- Hangs the servo that turns a desktop robot arm, inside its base.
- Datum: the flat underside of the base's neck is Z 0, with the turning axis at the centre and Z up.
- Six M3 screws pass up through the part and the neck's 3 mm plastic floor into a metal ring above, on a 59 mm circle, the first at 30°.
- A hub with a 40.5 mm nut hangs through the middle, down to Z −14.5.
- Servo: case 30 mm wide, from X −38 to 17, top at Z −15.5. Its ears take M2.5 screws from below and bear at (26.5, ±4.5, −15.5) and (−18, ±19, −25.5).
- One lead rises past the servo on the +Y side and must be tied at (−2, 25.5, −41.5).
- Peak servo torque: 4.4 N m.
- Room: 76 mm across.
- Up to 65 °C; 2,000 a year.

Four ears at two levels, a ring of screws and a tie point make an awkward part to machine, but it draws in one direction. I mould it in PC-ABS in a two-plate tool.

It is a shallow cup, 73 mm across, with a 2 mm top and a skirt 24 mm deep. A 43.8 mm hole clears the hub and its nut. The skirt is cut away 33 mm wide toward −X for the servo's tail and toward +Y for the leads.

Each ear gets a 7 mm boss with a brass insert, webbed out to the skirt. The ears lie about 26.5 mm from the axis, so peak torque puts 4.4 / (4 × 0.0265) = 42 N on each. The six M3 holes are 4.52 mm, a press fit for brass limiters 5 mm long, which reach through the neck's floor to the ring, so the screws don't squeeze the plastic.

A 4 mm post runs down past the tie level, with two gussets against the pull of the lead.

CAD program (CadQuery, mm):

```python
"""Servo carrier. The cup that hangs the J1 servo under the base's neck, open for the servo's tail and for the leads.
Z 0 here is the joint's face, where the arm turns on the base, 19 mm above the underside of the neck."""

import math
import cadquery as cq

DRAFT = 0.6
LEAN = math.tan(math.radians(DRAFT))
RIB = 1.2
FLOOR = 3
INSERT_D, BOSS_D = 3.5, 7  # INSERT_D is the hole; the insert's knurl stands 0.2 a side beyond it and is melted in
LIMITERS = {2.5: (4, 5.5), 3: (4.6, 6.4), 4: (5.8, 7.8)}
LIMITER_GRIP = 0.08


class LARGE:
    outside, width, land, window = 47, 7, 1.5, 43.8
    web = 5.5  # thickness of both webs
    ring_circle = 59


BEARING_TOP = -0.5
RING_SCREWS = 6
HUB_OVERHANG = 3.5
CRANK_HEIGHT = 8.5
END_FLOAT = 1


class J1_SERVO:
    size = LARGE
    width, ear, side = 30, 26.5, 18


EAR_SPREAD = 4.5
EAR_OUT = 4
EAR_DROP = 10
TIE_POST, TIE_POST_X, GUSSET = 4, 6, 5
J1_TIE_DROP = 26  # a lead is tied this far under the top of its servo, and furthest where the travel is longest
CARRIER_D, CARRIER_THICK, CARRIER_SKIRT = 73, 2, 24


def seat(size):
    """Levels in a joint are measured from its face. The inner end of the bearings:"""
    return BEARING_TOP - 2 * size.width - size.land


def crank_end(size):
    return seat(size) - HUB_OVERHANG - CRANK_HEIGHT - size.web


def servo_top(size):
    return crank_end(size) - END_FLOAT


def limiter_hole(screw):
    return LIMITERS[screw][0] - LIMITER_GRIP


def tie_post(servo):
    """The lead that goes on through a joint is tied to a post beside the servo."""
    return -TIE_POST_X, max(servo.width / 2 + 6, servo.size.outside / 2 + 1)


def ears(servo):
    """Where the servo's four ears bear on their bosses, from the top of its case."""
    return [p for s in (-1, 1) for p in ((servo.ear, s * EAR_SPREAD, 0), (-servo.side, s * (servo.width / 2 + EAR_OUT), -EAR_DROP))]


def pin(d, z0, z1, at=(0, 0), lean=LEAN):
    """A round of diameter d at z0 that widens toward z1."""
    plane, height = cq.Plane((*at, z0), (0.6, 0.8, 0), (0, 0, z1 - z0)), abs(z1 - z0)
    return cq.Workplane(obj=cq.Solid.makeCone(d / 2, d / 2 + lean * height, height).moved(cq.Location(plane)))


def rib(a, b, z0, z1, thick=RIB):
    """A rib from a to b with its root at z1 and its free edge at z0."""
    (ax, ay), (bx, by) = a, b
    length, height = math.hypot(bx - ax, by - ay), abs(z1 - z0)
    spread = 2 * LEAN * height
    plane = cq.Plane(((ax + bx) / 2, (ay + by) / 2, z0), (bx - ax, by - ay, 0), (0, 0, z1 - z0))
    return (
        cq.Workplane(plane)
        .rect(length, thick)
        .workplane(offset=height)
        .rect(length + spread, thick + spread)
        .loft(ruled=True)
    )


top, case = seat(LARGE) - FLOOR, servo_top(LARGE)
under = top - CARRIER_THICK

carrier = pin(CARRIER_D, top, top - CARRIER_SKIRT, lean=-LEAN)
carrier = carrier.cut(pin(CARRIER_D - 2 * CARRIER_THICK - 0.4, under, top - CARRIER_SKIRT))
for end in ((-CARRIER_D, 0), (0, CARRIER_D)):
    carrier = carrier.cut(rib((0, 0), end, under - 1.5, top - CARRIER_SKIRT, J1_SERVO.width + 3))

for x, y, z in ears(J1_SERVO):
    out = (CARRIER_D / 2 - 1.3) / math.hypot(x, y)
    carrier = (
        carrier
        .union(pin(BOSS_D, case + z, top - 1, (x, y)))
        .union(rib((x, y), (x * out, y * out), case + z + 1, top - 1))
        .cut(pin(INSERT_D, case + z, under, (x, y), -LEAN))
    )

# the tie post, with two gussets against the pull on the tie; both start 9 mm above the tie
(x, y), level = tie_post(J1_SERVO), case - J1_TIE_DROP
carrier = (
    carrier
    .union(pin(TIE_POST, level - TIE_POST, top - 1, (x, y)))
    .union(rib((x, y), (x - GUSSET, y), level + 9, top - 1))
    .union(rib((x, y), (x, y + GUSSET), level + 9, top - 1))
)

window = cq.Workplane("XY", origin=(0, 0, under)).circle(LARGE.window / 2).extrude(CARRIER_THICK)
screws = (
    cq.Workplane("XY", origin=(0, 0, under))
    .polarArray(LARGE.ring_circle / 2, 180 / RING_SCREWS, 360, RING_SCREWS)
    .circle(limiter_hole(3) / 2)
    .extrude(CARRIER_THICK)
)
result = carrier.cut(window).cut(screws)
```
